- Joins a drone's landing leg to its socket, so that the leg comes off by hand and goes back at the same angle.
- Datum: the socket's mouth, z up into the socket.
- Socket: bore 20 mm from z 12 to 27, with a ring-shaped seat at z 12 out to 24.5 mm. A fixed 3 mm pin crosses the bore at z 23.
- A threaded collar round the leg pushes upward at z 9, on a ring from 20.3 to 23.8 mm.
- Leg: carbon tube 20 x 18 mm, upper end at z 9. Two opposite notches in that end, 2.1 mm wide and 4 mm deep, line up with the socket's pin.
- Worst load: 15 N m of bending at z 9, in a 3 g landing.
- 20,000 a year.

All the leg's bending passes through this piece, and its diameters must run true, so I turn it from 6061-T6 bar.

A flange of 24 mm fills the 3 mm between seat and collar and is clamped there. Above it a 19.9 mm spigot enters the socket by 14 mm. Below, a 17.8 mm spigot reaches 30 mm into the tube, with 0.1 mm all round for glue.

The bore is 15 mm, to save mass. The thinnest ring is then 17.8 x 15 mm, with a section modulus of 275 mm³: 15,000 / 275 = 55 MPa, far below what the alloy bears.

Direction comes from two features in line. A 3.1 mm slot across the top straddles the socket's pin. A cross hole at z 6.5 takes a 2 mm pin that lies in the tube's notches. The slot is milled first and sets the piece for drilling, so the two agree.

CAD program (build123d, mm):

```python
"""Leg plug. Bonded into the strut, with a cross pin in the strut's notches; its slot straddles the socket's pin and keeps the skid straight"""

import math
from build123d import *

GLUE = 0.1  # bond line
DOWEL_TIGHT = 1.98


def tan(degrees):
    return math.tan(math.radians(degrees))


def oblong(x0, x1, y0, y1, r=0):
    return [(x0, y0, r), (x1, y0, r), (x1, y1, r), (x0, y1, r)]


def centred(width, length, r=0, x=0, y=0):
    return oblong(x - width / 2, x + width / 2, y - length / 2, y + length / 2, r)


TUBE_NOTCH = 4
STRUT_D = 20
STRUT_BORE = 18
SOCKET_D = 30
PLUG_COLLAR = 9
PLUG_SEAT = 12
PLUG_TOP = 26
PLUG_D = 20
LEG_PIN_Z = 23
ADD = Mode.ADD
CUT = Mode.SUBTRACT
FORWARD = Plane.XZ


def corner_arcs(corners, inset=0):
    """Start, middle and end of each corner's arc. Corners are (x, y, radius), counter-clockwise; inset moves the outline inward."""
    points, arcs = [Vector(x, y) for x, y, _ in corners], []
    for k, (_, _, radius) in enumerate(corners):
        before, after = (points[k] - points[k - 1]).normalized(), (points[(k + 1) % len(points)] - points[k]).normalized()
        half = math.atan2(before.cross(after).Z, before.dot(after)) / 2
        inward, convex = Vector(0, 0, 1).cross(before + after).normalized(), math.copysign(1, half)
        corner, r = points[k] + inward * (inset / math.cos(half)), radius and max(radius - convex * inset, 0.3)
        reach = r * abs(math.tan(half))
        arcs.append((corner - before * reach, corner + inward * (convex * (r / math.cos(half) - r)), corner + after * reach))
    return arcs


def outline(corners, inset=0):
    arcs, edges = corner_arcs(corners, inset), []
    for (start, middle, end), following in zip(arcs, arcs[1:] + arcs[:1]):
        if (end - start).length > 1e-6:
            edges.append(Edge.make_three_point_arc(start, middle, end))
        if (following[0] - end).length > 1e-6:
            edges.append(Edge.make_line(end, following[0]))
    return Face(Wire(edges))


def prism(corners, z0, z1, draft=0, inset=0, edge=0, on=Plane.XY):
    """The outline at z0, leaning in by draft toward z1, where its edge is rounded."""
    face, rise = outline(corners, inset), (0, 0, abs(z1 - z0))
    solid = Solid.extrude_taper(face, rise, draft) if draft else Solid.extrude(face, rise)
    if edge:
        solid = solid.fillet(edge, solid.edges().group_by(Axis.Z)[-1])
    return (solid if z1 > z0 else solid.mirror(Plane.XY)).moved(on.location * Pos(0, 0, z0))


def spun(profile, on=Plane.XY):
    """The profile's (diameter, z) points revolved about the plane's normal."""
    return Solid.revolve(Face(Wire.make_polygon([(d / 2, 0, z) for d, z in profile])), 360, Axis.Z).moved(on.location)


def pegs(points, d, z0, z1, draft=0, on=Plane.XY):
    """Rounds of diameter d at z0, which lean in by draft toward z1."""
    peg = spun([(0, z0), (d, z0), (d - 2 * abs(z1 - z0) * tan(draft), z1), (0, z1)])
    return [peg.moved(on.location * Pos(x, y)) for x, y in points]


def pocket(*sizes, **more):
    add(prism(*sizes, **more), mode=CUT)


def turn(profile, on=Plane.XY, mode=ADD):
    add(spun(profile, on), mode=mode)


def holes(*sizes, **more):
    add(pegs(*sizes, **more), mode=CUT)


PLUG_BORE, PLUG_END, PLUG_SLOT, STRUT_PIN_Z = 15, -21, 3.1, PLUG_COLLAR - TUBE_NOTCH + 1.5
PLUG_OUTSIDE = [
    (PLUG_D - 1.7, PLUG_TOP), (PLUG_D - 0.1, PLUG_TOP - 0.8), (PLUG_D - 0.1, PLUG_SEAT), (24, PLUG_SEAT), (24, PLUG_COLLAR),
    (STRUT_BORE - 2 * GLUE, PLUG_COLLAR), (STRUT_BORE - 2 * GLUE, PLUG_END + 1), (STRUT_BORE - 1, PLUG_END),
]

with BuildPart() as plug:
    turn([(PLUG_BORE, PLUG_TOP), *PLUG_OUTSIDE, (PLUG_BORE, PLUG_END)])
    pocket(centred(PLUG_SLOT, SOCKET_D), LEG_PIN_Z - 2, PLUG_TOP)
    holes([(0, STRUT_PIN_Z)], DOWEL_TIGHT, -STRUT_D, STRUT_D, on=FORWARD)

result = plug.part
```
